Please size the strip that trips our breaker on overload. The load current passes through it; as it warms, its free end must rise and lift a wire rod that unlatches the contacts.

Distances are from the root end, along the strip.
- Root: the first 2.9 mm is brazed under a copper arm 8 wide, with a 6 mm wide arc runner welded beneath.
- Current leaves through a braid pad, 4 x 3 mm, welded underneath at 24.4.
- Rod: 1 mm wire across the strip at 29.4, lying 0.7 above it when cold. It must be lifted another 0.8, against about 1 N.
- A rib 0.45 below the strip, from 10 to 20, backs it in a fault.
- Free length ahead: up to 33 mm.

It carries 16 A for years and must trip between 18.1 and 23.2 A. Fine setting is done by tilting the root. 1,500,000 pieces a year.

The rod lies 26.5 mm beyond the clamped root. There the strip has to rise 0.7 + 0.8 = 1.5 mm, plus what 1 N bends it back.

I take roll-bonded strip with a specific deflection of 15e-6 per kelvin, its faster-growing side downward, 6 mm wide like the runner and 0.6 thick. Its stiffness at the rod is about 3 N/mm, so the load costs 0.3 mm. A rise of 1.8 mm then needs 1.8 x 0.6 / (15e-6 x 26.5²) = about 103 K.

The strip heats itself. Over the 21.5 mm between root and braid, at 0.65 ohm mm²/m and 3.6 mm², it has 3.9 milliohm: 1.0 W at 16 A and 1.7 W at 21 A. Whether that gives the 103 K in a closed case must be tested; tilting the root corrects the rest.

It is 31.4 mm long, 2 mm past the rod, and plainly blanked with 0.5 mm corners. Holes or steps would only upset its even bending.

The model, in FreeCAD:

```python
"""Bimetal."""

import FreeCAD as App
import Part
from FreeCAD import Vector

STRIP_W = 6
BIMETAL_X = (4.1, 35.5)
BIMETAL_T = 0.6

strip = Part.makeBox(BIMETAL_X[1] - BIMETAL_X[0], BIMETAL_T, STRIP_W,
                     Vector(0, -BIMETAL_T, -STRIP_W / 2))
corners = [e for e in strip.Edges if abs(e.Length - BIMETAL_T) < 1e-6]
strip = strip.makeFillet(0.5, corners)

result = strip
Part.show(result)
```
